Centre of a 100 mm omni wheel. It joins six rim sectors to a motor shaft and must come off while the motor stays on its bracket. Datum: the wheel's middle plane; positive toward the motor.
- Sectors: 6 mm thick, -3 to +3, their feet on a circle of 30 mm. Twelve M3 bolts on a 38 mm circle hold them; heads 1.65 mm high on the motor side.
- Shaft: 12 h6 from +1.5 to a shoulder at +17; key 4 × 4 × 12 at +3.5 to +15.5, its top 7.5 mm from the axis.
- Bracket: front face at +14, with a 32 mm hole; its screw heads reach +9 on a 40 mm circle.
- Rollers round the hub reach back to +11.
- Load: 6 Nm; 49 N on the rim. Light weight wanted. 300 a year.

Access decides this hub. Between the rollers at +11 and the bracket at +14 there is a 3 mm slot, so two M4 set screws sit at +12.5, where a straight 2 mm hex key reaches them. One presses on the key, the other on the shaft 90 degrees round.

A 29.8 mm boss centres the sectors, and a flange 45 mm across gives the bolts a face to pull them onto. The flange is only 2 mm thick, so the bolt heads end at +6.65, more than 2 mm clear of the bracket's screws. Behind it a 25 mm collar runs into the bracket's hole, as far as the shaft's shoulder.

At 6 Nm the key pushes with 910 N on about 15 mm² of keyway, 62 MPa. Aluminium 7075 takes that and stays light. The hub is turned from both ends, drilled, and broached right through for the keyway.

CAD program (FreeCAD, mm):

```python
"""Hub. The boss centres the sectors, and the bolts draw them onto the flange's face."""

import math

import FreeCAD as App
import Part
from FreeCAD import Vector

EDGE = 0.3
LEAD_IN = 0.5
CLEAR = {2: 2.2, 2.5: 2.9, 3: 3.4}
PLATE_T, SPOKE_T = 1.75, 2.5
STACK = 2 * PLATE_T + SPOKE_T
INNER_BOLTS = 12
INNER_BOLT_R = 19
BOLT = 3
BOSS_D, BOSS_Z = 29.8, 3.3
HUB_FLANGE_D, HUB_FLANGE_T = 45, 2  # behind the sectors
HUB_FLANGE_BACK = STACK / 2 + HUB_FLANGE_T
COLLAR_D, HUB_BACK = 25, 17
SHAFT_D = 12
KEY_W = 4
KEY_FLOOR, KEYWAY_TOP = 3.5, 7.8  # DIN 6885, floor
SET_SCREW = 4
SET_SCREW_Z = 12.5


def boss(d, z0, z1, x=0, y=0):
    return Part.makeCylinder(d / 2, z1 - z0, Vector(x, y, z0))


def rims(shape, *places):
    """The round edges about the axis at each (diameter, station)."""
    return [e for e in shape.Edges if isinstance(e.Curve, Part.Circle) for d, z in places
            if abs(e.Curve.Radius - d / 2) < 1e-3 and (e.Curve.Center - Vector(0, 0, z)).Length < 1e-3]


face = STACK / 2
hub = boss(BOSS_D, -BOSS_Z, face).multiFuse([
    boss(HUB_FLANGE_D, face, HUB_FLANGE_BACK),
    boss(COLLAR_D, HUB_FLANGE_BACK, HUB_BACK),
]).removeSplitter()
hub = hub.cut(boss(SHAFT_D, -BOSS_Z, HUB_BACK))  # 12 H7
hub = hub.makeChamfer(LEAD_IN, rims(hub, (HUB_FLANGE_D, face)))
hub = hub.makeChamfer(EDGE, rims(hub, (BOSS_D, -BOSS_Z), (HUB_FLANGE_D, HUB_FLANGE_BACK), (COLLAR_D, HUB_BACK),
                                 (SHAFT_D, -BOSS_Z), (SHAFT_D, HUB_BACK)))

hub = hub.cut(Part.makeBox(KEYWAY_TOP, KEY_W, BOSS_Z + HUB_BACK, Vector(0, -KEY_W / 2, -BOSS_Z)))

angles = [2 * math.pi * i / INNER_BOLTS for i in range(INNER_BOLTS)]
hub = hub.cut([boss(CLEAR[BOLT], face, HUB_FLANGE_BACK, INNER_BOLT_R * math.cos(a), INNER_BOLT_R * math.sin(a))
               for a in angles])

screw_length = COLLAR_D / 2 + 1 - KEY_FLOOR  # 1 mm past the collar
hub = hub.cut([Part.makeCylinder(SET_SCREW / 2, screw_length, d * KEY_FLOOR + Vector(0, 0, SET_SCREW_Z), d)
               for d in (Vector(1, 0, 0), Vector(0, 1, 0))])

result = hub.removeSplitter()
Part.show(result)
```
